A remote driver backs a 17.7 kg robot onto this floor part of its dock, and it must stay there. 2,000 a year.

Datum: floor under the parked robot's axle; y rearward. A 1 mm rubber mat lies beneath.
- Drive wheels: 152 mm in diameter, tyres from x = ±136.5 to ±151 with the outer shoulder rounded by 9.5 mm, 59 N each. They may arrive 10 mm to either side.
- Castors run ahead of them at x = ±85, contact within 22 mm of that.
- Sprung contacts push the robot away with 3 N. Its buffers can press with 105 N at y = 320, 88 mm up.
- A two-part housing, 342 mm wide, is screwed together through this part: x = ±116, 27 and 87 mm up, the front part's bosses ending at y = 332.
- Behind that stands a mains power supply, 99 × 97 mm, centred at x = -45, 61 mm up, which loses up to 10 W in a closed housing. Four M3 screws hold it, 74 mm apart across and 62 mm in height, and may enter it by 2 mm only. Its metal must be earthed, and the inlet's leads need a 40 mm opening, centred at x = 72, 48 mm up.

The robot's own weight can hold it. Two windows, 36 mm wide, let the wheels sink 1 mm. To leave, they must climb their rims, which takes 118 × 12.3 / 75 = 19 N, six times the contacts' push. The width allows about 12 mm to either side before a tyre's shoulder meets the rim, and the windows begin at x = 122, outside the castors' tracks.

I use 2 mm steel, laser-cut, with one bend for an upright 260 mm wide. It is low to climb, heavy enough at about 2.9 kg to lie still, and conducts the supply's heat into the floor part. The buffers' push gives 105 × 85 / (260 × 2² / 6) = 51 MPa at the bend.

The floor part flares to about 450 mm toward a bowed front, to catch wheels that arrive askew. That edge is ground to a 10 degree ramp with 0.5 mm left standing. Other open edges and the windows' rims are broken by 0.4 mm to spare tyres and fingers. Both rims of the inlet's opening are broken by 0.4 mm too, before coating, as mains leads can chafe on edges left as cut. Powder coating leaves the earth point bare.

The part in OpenSCAD (millimetres):

```openscad
// Dock plate, finished; with ground = false, as cut and bent.
// Places on the upright are seen from behind: x runs toward the plate's -x, and y up from DOCK_Z.

$fn = 96;
eps = 0.01;

SEAM = 0.3;  // between the plate and the housing
PLATE_T = 2;
MAT_T = 1;  // rubber under the plate, so that the dock stays put while the robot climbs on
PLATE_Z = MAT_T + PLATE_T;  // the plate's top
WHEEL_D = 152;
WHEEL_SINK = 1;  // the parked wheels sit so deep in two windows of the plate, which hold the robot with 19 N
DOCK_Y = 320;
DOCK_W = 342;
DOCK_FRONT_D = 8;
PLATE_FRONT_Y = -92;
PLATE_CORNER = [230, -40];
PLATE_CORNER_R = 42;
PLATE_LAND = 0.5;
PLATE_BEVEL = 10;  // the front edge is ground to a ramp of so many degrees
PLATE_BREAK = 0.4;  // the other edges that lie open are broken, and both rims of the inlet's opening
WHEEL_WINDOW_X = 140;
WHEEL_WINDOW_W = 36;
WHEEL_WINDOW_L = round(20 * sqrt(WHEEL_SINK * (WHEEL_D - WHEEL_SINK))) / 10;
DOCK_Z = PLATE_Z + SEAM;
UPRIGHT_Z = 12;
UPRIGHT_HALF = 130;
UPRIGHT_H = 96;
DOCK_SCREWS = [for (y = [24, 84], x = [-116, 116]) [x, y]];
CHARGER_AT = [45, 58];
CHARGER_FIX = [74, 62];
INLET_AT = [-72, 45];
EARTH_AT = [-32, 24];
INLET_WINDOW = 40;  // in the upright: room for the inlet's leads

function grid(pitch, centre = [0, 0]) =
    [for (j = [-1, 1], i = [-1, 1]) centre + [i * pitch[0], j * pitch[1]] / 2];

function arc(centre, r, from, to, steps) =
    [for (i = [0 : steps]) let (a = from + (to - from) * i / steps) centre + r * [cos(a), sin(a)]];

CHARGER_SCREWS = grid(CHARGER_FIX, CHARGER_AT);
PLATE_BOW_R = (pow(PLATE_CORNER[0], 2) + pow(PLATE_CORNER[1] - PLATE_FRONT_Y, 2))
    / (2 * (PLATE_CORNER[1] - PLATE_FRONT_Y));  // of the front edge
PLATE_BOW_AT = [0, PLATE_FRONT_Y + PLATE_BOW_R];

ground = true;

start = DOCK_Y + DOCK_FRONT_D - 2;
upright = DOCK_Y + UPRIGHT_Z;
rear = DOCK_W / 2;

module rounded(w, l, r) {
    offset(r = r) square([w - 2 * r, l - 2 * r], center = true);
}

// Cutter for the broken rim of a rounded window in a face at z = 0
module rim(w, l, r) {
    hull() {
        translate([0, 0, -PLATE_BREAK])
            linear_extrude(PLATE_BREAK) rounded(w, l, r);
        linear_extrude(1)
            rounded(w + 2 * PLATE_BREAK, l + 2 * PLATE_BREAK, r + PLATE_BREAK);
    }
}

// Sides that flare toward a bowed front edge
module flare() {
    half = asin(PLATE_CORNER[0] / PLATE_BOW_R);
    back = [[rear, DOCK_Y + 2], [-rear, DOCK_Y + 2]];
    hull() {
        offset(r = PLATE_CORNER_R, $fn = 360)
            offset(delta = -PLATE_CORNER_R)
                polygon(concat(arc(PLATE_BOW_AT, PLATE_BOW_R, -90 - half, -90 + half, 100), back));
        polygon(concat([[0, 0]], back));  // keeps the rear corners sharp
    }
}

// The dock plate's floor part
module floor_plate() {
    broken = ground ? PLATE_BREAK : 0;
    translate([0, 0, MAT_T]) {
        hull() {
            linear_extrude(PLATE_T - broken) flare();
            linear_extrude(PLATE_T) offset(delta = -broken) flare();
        }
        // straight rear end, with unbroken edges
        linear_extrude(PLATE_T)
            hull() {
                polygon([
                    [-rear + 1, DOCK_Y], [rear - 1, DOCK_Y],
                    [rear, DOCK_Y + 2], [-rear, DOCK_Y + 2]
                ]);
                for (x = [-1, 1])
                    translate([x * (rear - 2), start - 2]) circle(2);
            }
    }
}

// The tyres rest on the upper rims of their broken edges.
module wheel_windows() {
    l = WHEEL_WINDOW_L - 2 * PLATE_BREAK;
    for (x = [-WHEEL_WINDOW_X, WHEEL_WINDOW_X])
        translate([x, 0, 0]) {
            linear_extrude(PLATE_Z + 1) rounded(WHEEL_WINDOW_W, l, 2);
            if (ground)
                translate([0, 0, PLATE_Z]) rim(WHEEL_WINDOW_W, l, 2);
        }
}

// Bent up from the floor part with inside radius PLATE_T
module upright_sheet() {
    bend = [upright - PLATE_T, PLATE_Z + PLATE_T];
    rotate([90, 0, 90])
        linear_extrude(2 * UPRIGHT_HALF, center = true)
            polygon(concat(
                [[start - 1, MAT_T]],
                arc(bend, 2 * PLATE_T, -90, 0, 24),
                [[upright + PLATE_T, PLATE_Z + UPRIGHT_H], [upright, PLATE_Z + UPRIGHT_H]],
                arc(bend, PLATE_T, 0, -90, 24),
                [[start - 1, PLATE_Z]]
            ));
}

module upright_holes() {
    translate([0, upright, DOCK_Z]) rotate([90, 0, 180]) {
        translate([0, 0, -eps])
            linear_extrude(PLATE_T + 2 * eps) {
                for (p = concat(DOCK_SCREWS, [EARTH_AT]))
                    translate(p) circle(d = 4);
                for (p = CHARGER_SCREWS)
                    translate(p) circle(d = 3.4);
                translate(INLET_AT) rounded(INLET_WINDOW, INLET_WINDOW, 4);
            }
        // both rims, so that no mains lead chafes
        if (ground)
            translate([INLET_AT[0], INLET_AT[1], 0]) {
                translate([0, 0, PLATE_T]) rim(INLET_WINDOW, INLET_WINDOW, 4);
                mirror([0, 0, 1]) rim(INLET_WINDOW, INLET_WINDOW, 4);
            }
    }
}

// What is ground off the bowed front edge: all that lies outside a flat cone
module ramp() {
    edge = MAT_T + PLATE_LAND;
    out = PLATE_BOW_R + 2;
    below = 1;
    above = PLATE_T + 1;
    translate([PLATE_BOW_AT[0], PLATE_BOW_AT[1], 0])
        difference() {
            translate([0, 0, MAT_T])
                cylinder(h = PLATE_T + PLATE_LAND, r = out, $fn = 720);
            translate([0, 0, edge - below])
                cylinder(
                    h = below + above,
                    r1 = PLATE_BOW_R + below / tan(PLATE_BEVEL),
                    r2 = PLATE_BOW_R - above / tan(PLATE_BEVEL),
                    $fn = 720
                );
        }
}

difference() {
    union() {
        floor_plate();
        upright_sheet();
    }
    wheel_windows();
    upright_holes();
    if (ground) ramp();
}
```
